- Holds the five grid terminals (230/400 V, 72.5 A) in the floor of an inverter's sealed box. Fitters connect 35 mm² cores with M8 lugs from below.
- Datum: x, y from the terminal cover's middle, z from the floor's underside.
- Floor window 114×156 mm, R8, centred on x −4. M4 threads at (±40, ±87). Foam between, 3 mm thick, to be squeezed to 2 mm.
- Five copper bars, 16×3 mm, y 0, ±30, ±60. Each lies flat, is clamped by an M8 hexagon bolt at x −35 and 3.5 mm screws at x −50 and 21, then rises to a board at x 32.4 to 35.4.
- The cable entry's nut ends at z −72.5. The cores need 96 mm from there to the bars.
- Boards begin at z 42.
- The cover round it is 135×210 mm inside, with 17 mm wide screw pockets at (±65.5, ±88).
- Warm, sealed space; 4,000 a year.

Bars level with the flange would leave only 64 mm above the nut. I put them under the roof of a well, 32 mm deep, that rises through the floor, which gives 96 mm. The well's walls also stiffen the 3 mm flange against the foam.

Glass-filled PA6 of class V0 insulates, resists flame and stays stiff when warm. Moulding forms the well, pockets and slots together.

Hexagonal pockets, 13.5 mm across flats, keep the bolts from turning, so a fitter needs one spanner. Closed caps cover the live heads towards the boards. Blind bosses, 10.5 mm high, give the bars' screws their grip against the cable's pull.

Barriers 28 mm high keep stray strands at the lugs from bridging the 14 mm between bars.

At the four fixing screws, stops rise 2 mm above the flange and set the foam's squeeze at 33%. The flange is cut away round the cover's screw pockets.

The model, in CadQuery:

```python
"""Terminal block. x and y run from the terminal cover's middle, z from the flange's underside, which lies 5 mm below the floor's underside."""

import math
import cadquery as cq

CLEAR = {3: 3.4, 4: 4.5, 5: 5.5, 6: 6.6, 8: 8.4}  # clearance holes by thread
ROOT_R = 0.8  # inside corners of mouldings and castings
BACK_X = 105
AC_X = 179
AC_WALL = 3
AC_DRAFT = 1
AC_SCREWS, AC_POCKET = [(x, y) for x in (-65.5, 65.5) for y in (-88, 88)], 11  # the screws lie in open pockets of the long sides
AC_STOP = 2
STOP_D = 9
BLOCK, BLOCK_WINDOW, BLOCK_PLAY, COLLAR_H = (133, 188, 5), (114, 156, 8), 1, 6
WELL_X = -4  # from the block's middle, in line with the floor's window
WELL_DEEP = 32  # the studs stand in a well that rises into the box, so that 35 mm2 cores reach them on bends of three diameters
BLOCK_SCREWS = [(x, y) for x in (-40, 40) for y in (-87, 87)]
BAR_PITCH, BAR_W, BAR_T, STUD_X, BAR_SCREW_XS = 30, 16, 3, 144, (129, 200)  # a sunk screw on each side of the stud takes the cable's pull
BAR_YS = [k * BAR_PITCH for k in range(-2, 3)]  # L1, L2, L3, N, PE
BAR_SCREWS = [(x, y) for y in BAR_YS for x in BAR_SCREW_XS]
POLE_BARRIER, HEAD_POCKET, HEAD_CAP = (68, 2.6, 28), (13.5, 6.2), (18.4, 5.5)  # the barriers end with the lugs; hexagons: across flats, and high
SCREW_BOSS, SCREW_PILOT = (8, 10.5), (3.1, 2.9, 11)  # diameters and height
MODULE = (62, 122, 17)
MODULE_DOME = 1
POWER_T = 2
UPPER_T = 2.4
POWER_X = BACK_X + MODULE[2] + MODULE_DOME
POST_L = 60
UPPER_STANDOFF = 12
TERMINAL = 12
CARRIER_X = POWER_X + POWER_T + POST_L
UPPER_X = CARRIER_X + UPPER_STANDOFF
UPPER_TOP = UPPER_X + UPPER_T
BAR_X = UPPER_TOP + TERMINAL


def about(points, u, v):
    return [(a - u, b - v) for a, b in points]


def roots(body):
    """The edges at which ribs and bosses rise from the level faces of this body."""
    return [edge for face in body.faces("|Z").vals() for wire in face.innerWires() for edge in wire.Edges()]


def rounded(points, w, h, r):
    return cq.Sketch().push(points).rect(w, h).reset().vertices().fillet(r)


def block_window(less=0):
    w, h, r = BLOCK_WINDOW
    return rounded([(WELL_X, 0)], w - 2 * less, h - 2 * less, r - less)


def screw_pockets(wide):
    return (
        cq.Workplane("XY")
        .pushPoints([(x + math.copysign(AC_POCKET / 2, x), y) for x, y in AC_SCREWS])
        .slot2D(AC_POCKET + wide, wide)
        .extrude(AC_WALL)
    )


def well_form(inset):
    """The solid within the outer (inset 0) or inner skin (inset AC_WALL) of the terminal block's well."""
    return (
        cq.Workplane("XY")
        .placeSketch(block_window(BLOCK_PLAY + inset))
        .extrude(WELL_DEEP + AC_WALL - inset, taper=AC_DRAFT)
    )


def hexagon(across, high):
    """A drafted hexagon with two of its flats facing along x."""
    plane = cq.Plane(origin=(0, 0, 0), xDir=(0, 1, 0), normal=(0, 0, 1))
    return cq.Workplane(plane).polygon(6, across / math.cos(math.pi / 6)).extrude(high, taper=1)


studs, slots = ([(x - AC_X, y) for y in BAR_YS] for x in (STUD_X, BAR_X + BAR_T / 2))
screws, (length, thick, high) = about(BAR_SCREWS, AC_X, 0), POLE_BARRIER
roof = cq.Workplane("XY", origin=(0, 0, WELL_DEEP))
top = cq.Workplane("XY", origin=(0, 0, WELL_DEEP + AC_WALL))

# it keeps an M8 bolt from turning
pocket = hexagon(*HEAD_POCKET).edges("not <Z").fillet(ROOT_R)

# barriers between the poles, from the rear wall on
rear = WELL_X + BLOCK_PLAY + AC_WALL - BLOCK_WINDOW[0] / 2
barriers = (
    cq.Workplane(cq.Plane(origin=(rear, 0, WELL_DEEP), xDir=(1, 0, 0), normal=(0, 0, -1)))
    .rarray(1, BAR_PITCH, 1, len(BAR_YS) - 1)
    .slot2D(2 * length, thick)
    .extrude(high, taper=0.75)
)
# rounded along the roof and where the barriers meet the rear wall
room = (
    well_form(AC_WALL)
    .cut(barriers)
    .edges()
    .filter(
        lambda e: e.Center().z > WELL_DEEP - 0.01
        or (e.Center().x < rear + 1 and abs(e.Center().y) < 2 * BAR_PITCH - 10 and e.Center().z > 1)
    )
    .fillet(ROOT_R)
)

plate = (
    cq.Workplane("XY")
    .placeSketch(rounded([(0, 0)], *BLOCK))
    .extrude(AC_WALL)
    .cut(screw_pockets(AC_POCKET + 2 * (AC_WALL + BLOCK_PLAY)))
)
block = well_form(0).edges(">Z").fillet(AC_WALL).union(plate)

# closed caps over bolt heads and screws
cap = hexagon(*HEAD_CAP).val()
block = block.union(top.pushPoints(studs).eachpoint(lambda loc: cap.moved(loc)))
block = block.union(top.pushPoints(screws).circle(SCREW_BOSS[0] / 2).extrude(SCREW_BOSS[1], taper=1))

# collars lead the bars into the box
block = block.union(top.placeSketch(rounded(slots, BAR_T + 6, BAR_W + 6, 2)).extrude(COLLAR_H, taper=1))
block = block.newObject(roots(block)).fillet(ROOT_R)

block = block.cut(room)
block = block.cut(roof.pushPoints(studs).eachpoint(lambda loc: pocket.val().moved(loc)))
block = block.cut(
    roof.placeSketch(rounded(slots, BAR_T + 0.8, BAR_W + 1, ROOT_R)).extrude(AC_WALL + COLLAR_H, taper=0.6)
)

# room for the bars' bends
bend = (
    cq.Workplane("XZ", origin=(BAR_X - AC_X, 0, WELL_DEEP))
    .polyline([(-2.5, 0), (1, 0), (1, 3.5)])
    .close()
    .extrude(BAR_W / 2 + 0.3, both=True)
)
for y in BAR_YS:
    block = block.cut(bend.translate((0, y, 0)))

pilot = cq.Solid.makeCone(SCREW_PILOT[0] / 2, SCREW_PILOT[1] / 2, SCREW_PILOT[2])
block = block.cut(roof.pushPoints(screws).eachpoint(lambda loc: pilot.moved(loc)))

stops = cq.Workplane("XY").pushPoints(BLOCK_SCREWS)
block = block.union(stops.circle(STOP_D / 2).extrude(AC_WALL + AC_STOP))
block = block.cut(
    cq.Workplane("XY").pushPoints(BLOCK_SCREWS).circle(CLEAR[4] / 2).extrude(AC_WALL + AC_STOP)
)

result = block
```
